- Vacuum bar that lifts wood panels up to 3 m long and 80 kg; 12 a year. Datum: the middle of its top, x along it.
- Two separate vacuum zones, left and right, up to 60 kPa below atmosphere.
- Below: foam with 32 cells, 80 mm apart from x = -1,250 to -50 and 50 to 1,250, each with an M10 x 1 check valve on the centre line.
- On top, all with M5 screws:
  - shoes of two carrying rods at x = ±650 (screws ±32, ±47 from there);
  - ejectors at x = ±1,215 (±58, ±28), sucking through a central port inside a 20 mm seal;
  - end brackets at x = ±1,140 and ±1,280, y = ±47;
  - a sensor bracket at x = ±20, y = -47, and a cable clip at x = 985, y = 40.
- The brackets push up with 245 N each, up to 1,491 mm from the middle.
- Ends are closed by screwed caps.

A leak-tight channel 2.6 m long with many screws above it suggests a hollow profile. I extrude it in 6063-T6, 120 x 50 mm, and saw it to 2,600 mm. The die pays by saving long sealed joints.

The section has three chambers. The middle one, 36 mm wide, holds the vacuum; the outer two stay dry. Every M5 screw on top lies at least 28 mm off the centre line and ends in a dry chamber, so none can leak. Apart from the capped ends and the plugged bore at the middle, only the 16 mm ejector ports and the valves open into the vacuum.

The roof is 8 mm thick, ten turns of M5; the floor is 6 mm, six turns for the valves. Four bosses in the section take the cap screws.

A 40 mm cross bore at the middle takes a plug that parts the zones. It is also the weakest section: 245 N at 841 mm beyond a rod make at most 206 Nm there, under 10 MPa.

The model, in CadQuery:

```python
"""Front suction bar."""

import cadquery as cq

PITCH = {4: 0.7, 5: 0.8, 6: 1, 8: 1.25, 10: 1.5, 12: 1.75, 14: 2, 16: 2, 20: 2.5}
CROSS_X = 650
CLIP_X = 985
CLIP_Y = 40
BAR_L = 2600
BAR_W = 120
BAR_H = 50
BAR_ROOF = 8
BAR_FLOOR = 6
BAR_WALL = 4
CHAMBER_W = 36
PORT_D = 16
BULKHEAD_D = 40
CELLS = 16
CELL_PITCH = 80
EJECTOR_X = 1215


def pm(a, mid=0):
    return (mid - a, mid + a)


def grid(xs, ys):
    """Points at every x and y given."""
    return [(a, b) for a in xs for b in ys]


def row(length, pitch):
    count = round(length / pitch)
    return [pitch * (k - (count - 1) / 2) for k in range(count)]


def on(parents, places):
    """Each of places, on each of parents."""
    return [(a + x, b + y) for a, b in parents for x, y in places]


SHOE_HOLES, EJECTOR_HOLES = grid(pm(32), pm(47)), grid(pm(58), pm(28))
CELL_X = row(CELLS * CELL_PITCH, CELL_PITCH)
VALVE_PORTS = [(side * (BAR_L / 4 + x), 0) for side in (-1, 1) for x in CELL_X]
BAR_CAP_HOLES = grid(pm(CHAMBER_W / 2 + 6) + pm(BAR_W / 2 - 8), [0])
PUSHER_HOLES = grid(pm(1140) + pm(1280), pm(47))
MAST_HOLES = grid(pm(20), [-47])


def drill(plane, places, d, depth):
    """Round cutters from the plane, depth along its normal."""
    return plane.pushPoints(places).circle(d / 2).extrude(depth)


def tap_drill(m):
    return round(m - PITCH[m] + 0.01, 1)


def rounded_bar(width, height):
    return cq.Workplane("XY").box(BAR_L, width, height).edges("|X").fillet(2)


top = cq.Workplane("XY")
bottom = cq.Workplane("XY", origin=(0, 0, -BAR_H))
left_end = cq.Workplane("YZ", origin=(-BAR_L / 2, 0, -BAR_H / 2))
right_end = cq.Workplane("YZ", origin=(BAR_L / 2, 0, -BAR_H / 2))


def bar_profile():
    """A vacuum chamber between two dry ones that take the screws."""
    room, mid = BAR_H - BAR_ROOF - BAR_FLOOR, (BAR_FLOOR - BAR_ROOF) / 2
    dry = (BAR_W - CHAMBER_W) / 2 - 2 * BAR_WALL
    bar = rounded_bar(BAR_W, BAR_H).translate((0, 0, -BAR_H / 2))
    bar = bar.cut(rounded_bar(CHAMBER_W, room).translate((0, 0, mid - BAR_H / 2)))
    for y in pm((BAR_W + CHAMBER_W) / 4):
        bar = bar.cut(rounded_bar(dry, room).translate((0, y, mid - BAR_H / 2)))
    return (
        bar.cut(left_end.rarray(BAR_W, 20, 2, 2).rect(2.4, 4).extrude(BAR_L))
        .union(left_end.pushPoints(BAR_CAP_HOLES).circle(5.5).extrude(BAR_L))
        .cut(drill(left_end, BAR_CAP_HOLES, tap_drill(5), BAR_L))
    )


ejectors = grid(pm(EJECTOR_X), [0])
taps = (
    on(grid(pm(CROSS_X), [0]), SHOE_HOLES)
    + on(ejectors, EJECTOR_HOLES)
    + PUSHER_HOLES
    + MAST_HOLES
    + [(CLIP_X, CLIP_Y)]
)

result = (
    bar_profile()
    .cut(drill(top, taps, 5, -BAR_ROOF))
    .cut(drill(top, ejectors, PORT_D, -BAR_ROOF))
    .cut(drill(bottom, VALVE_PORTS, 10, BAR_FLOOR))
    .cut(drill(top, [(0, 0)], BULKHEAD_D, -BAR_H))
    .cut(drill(left_end, BAR_CAP_HOLES, 5, 16))
    .cut(drill(right_end, BAR_CAP_HOLES, 5, -16))
)
```
